Two ultrasonic sensors look forward through the middle of a mower's bumper. Please design the piece that closes the bumper's opening and holds them.

The opening is 102 x 25.5 mm at the outer face, with round ends, and narrows inward by 1 degree all round through a 3 mm wall. The face is arched to a 730 mm radius in plan and leans 2 degrees. The sensors sit in soft rubber sleeves, 21.6 mm across and 20 mm long, with their axes 20 mm to each side of the middle. They must stay behind the bumper's face, with a free view ahead; their leads leave at the back.

A branch that pushes the bumper home presses with about 57 N. Sun, rain and clippings reach it. One per mower, 3,000 a year.

The piece is a shallow oblong dish, moulded in ASA because it faces the sun. Its outside has the same 1 degree taper as the opening, so it goes in from the front like a plug. Glue round the edge holds it: even if it took a branch's whole push, 57 N over some 230 mm of rim and 3 mm of wall would be under 0.1 MPa.

The front rim follows the bumper's arched, leaning face. A lip round it, 2 mm wide and 1.5 mm thick, rests on that face and stops the plug. Without the lip, at 1 degree, 0.1 mm on the width of the piece or the opening would move it 2.9 mm in or out, and mouldings this long vary by more; the sensors could end up in front of the face. Behind the lip the outside is 0.2 mm smaller all round than the opening. So the lip still lands when the piece is 0.2 mm too wide and the opening 0.2 mm too narrow, and the glue has a gap to fill. The lip stands 1.5 mm proud, and takes a branch's push straight to the bumper. The floor lies about 8.5 mm behind the face in the middle. That lets the sensors stand 4 mm proud of the floor and still keep about 4 mm behind the face.

Two 21 mm holes grip the 21.6 mm rubber sleeves without fasteners. The rim wall is 1.4 mm, which leaves 22 mm inside, just enough for the holes. The floor is 2 mm thick, with 0.8 mm radii at its foot. All of it draws straight out of the mould.

CAD program (build123d, mm):

```python
"""Sensor bezel."""

import math
from functools import cache
from build123d import *

DRAFT = 1.0
RIB_ROOT = 0.8
BUMPER_HALF = [(208, -455, 16), (208, -375, 4.5), (77, -403, 12), (57, -418, 12)]
BUMPER_APEX = (0, -512, 730)
BUMPER_RIM = 208
BUMPER_CHIN = 128
BUMPER_CHEEK = 150
CHIN_X = 116
CHEEK_X = 142
BUMPER_DRAFT = 2
EYE_Z = 192
EYE_D = 21
EYE_MID_X = 20
EYE_MID_Y = -476
BEZEL = (102, 25.5)
LIP, PLAY = (2, 1.5), 0.2  # the lip's width and thickness; the play round the plug behind it


def tan(angle):
    return math.tan(math.radians(angle))


def both(half, *middle):
    """A whole outline from its right half, and the corner that lies on the middle line before it."""
    return [*middle, *half, *[(-x, y, r) for x, y, r in reversed(half)]]


def oblong(x0, x1, y0, y1, radius):
    return [(x0, y0, radius), (x1, y0, radius), (x1, y1, radius), (x0, y1, radius)]


def outline_edges(corners, inset=0.0, z=0.0):
    """A counter-clockwise polygon (x, y, corner radius), moved in by inset."""
    bends = []
    for before, here, after in zip(corners[-1:] + corners[:-1], corners, corners[1:] + corners[:1]):
        u, v = Vector(here[0] - before[0], here[1] - before[1]).normalized(), Vector(after[0] - here[0], after[1] - here[1]).normalized()
        turn = math.atan2(u.cross(v).Z, u.dot(v))
        point = Vector(here[0], here[1], z) + Vector(-u.Y - v.Y, u.X + v.X) * (inset / (1 + u.dot(v)))
        radius = max(here[2] - inset * math.copysign(1, turn), 0.3) if len(here) > 2 and here[2] else 0
        reach = radius * abs(math.tan(turn / 2))
        bends.append((point - u * reach, point + (v - u).normalized() * radius * (1 / math.cos(turn / 2) - 1), point + v * reach) if radius else (point,))
    edges = []
    for bend, following in zip(bends, bends[1:] + bends[:1]):
        edges += [Edge.make_three_point_arc(*bend)] if len(bend) > 1 else []
        edges.append(Edge.make_line(bend[-1], following[0]))
    return edges


def outline(corners, inset=0.0):
    return Wire(outline_edges(corners, inset))


def flank(low, high):
    """The flat or conical face between two edges."""
    if low.geom_type == GeomType.LINE:
        return Face(Wire.make_polygon([low @ 0, low @ 1, high @ 1, high @ 0]))
    if math.dist(tuple(low.arc_center)[:2], tuple(high.arc_center)[:2]) > 1e-6:
        return Face.make_surface_from_curves(low, high)
    return Face.revolve(Edge.make_line(low @ 0, high @ 0), math.degrees(low.length / low.radius), Axis(low.arc_center, (0, 0, (low % 0).cross(low % 0.5).Z)))


def tiers(corners, *levels):
    """A solid through an outline at several levels (z, inset)."""
    rims = [outline_edges(corners, inset, z) for z, inset in sorted(levels)]
    sides = [flank(a, b) for low, high in zip(rims, rims[1:]) for a, b in zip(low, high)]
    return Solid(Shell([Face(Wire(rims[0])), *sides, Face(Wire(rims[-1]))])).fix()


def drafted(corners, z0, z1, inset=0.0, angle=DRAFT):
    """An outline at z0, narrowing toward z1."""
    return tiers(corners, (z0, inset), (z1, inset + abs(z1 - z0) * tan(angle)))


def prism(corners, plane, reach, inset=0.0):
    """An outline on a plane, drawn out to both sides of it."""
    return Solid.extrude(plane.offset(-reach) * Face(outline(corners, inset)), plane.z_dir * 2 * reach)


def inside_corners(part, where=lambda point: True):
    """The sharp edges in a piece's hollows; where: a test for the middle of each."""
    sides, corners = {}, []
    for face in part.faces():
        for edge in face.edges():
            sides.setdefault(edge, []).append(face)
    for edge, faces in sides.items():
        middle = edge @ 0.5
        if len(faces) == 2 and where(middle) and faces[0].normal_at(middle).cross(faces[1].normal_at(middle)).dot(edge % 0.5) < -0.3:
            corners.append(edge)
    return corners


BUMPER_PLAN = both(BUMPER_HALF, BUMPER_APEX)


@cache
def bumper_body(wall=0.0):
    chin, cheek = BUMPER_CHIN, BUMPER_CHEEK
    belly = prism([(-CHIN_X, chin, 12), (CHIN_X, chin, 12), (CHEEK_X, cheek, 12), (250, cheek), (250, 250), (-250, 250), (-250, cheek), (-CHEEK_X, cheek, 12)], Plane.XZ, 600, wall)
    return (drafted(BUMPER_PLAN, BUMPER_RIM, chin - 5, wall, BUMPER_DRAFT) & belly).solid()


def centred(size, radius):
    return oblong(-size[0] / 2, size[0] / 2, -size[1] / 2, size[1] / 2, radius)


BEZEL_FRAME = Pos(0, EYE_MID_Y, EYE_Z) * Rot(90, 0, 0)


def bezel_body(inset, z0, z1=14):
    """The sensors' recess, along z toward the front."""
    return tiers(centred(BEZEL, BEZEL[1] / 2 - 0.3), (z0, inset + (9 - z0) * tan(DRAFT)), (z1, inset + (9 - z1) * tan(DRAFT)))


bumper = BEZEL_FRAME.inverse() * bumper_body()

with BuildPart() as bezel:
    add(bezel_body(-LIP[0], -2))
    add(Pos(0, 0, LIP[1]) * bumper, mode=Mode.INTERSECT)
    # Behind the bumper's face only the plug stays, so the lip rests on the face
    add(bumper.cut(bezel_body(PLAY, -5)), mode=Mode.SUBTRACT)
    add(bezel_body(1.6, 0), mode=Mode.SUBTRACT)
    fillet(inside_corners(bezel.part, lambda point: point.Z < 1), RIB_ROOT)  # at the floor only: the lip's corner stays sharp, to seat
    with Locations((EYE_MID_X, 0), (-EYE_MID_X, 0)):
        Hole(EYE_D / 2)

result = bezel.part
```
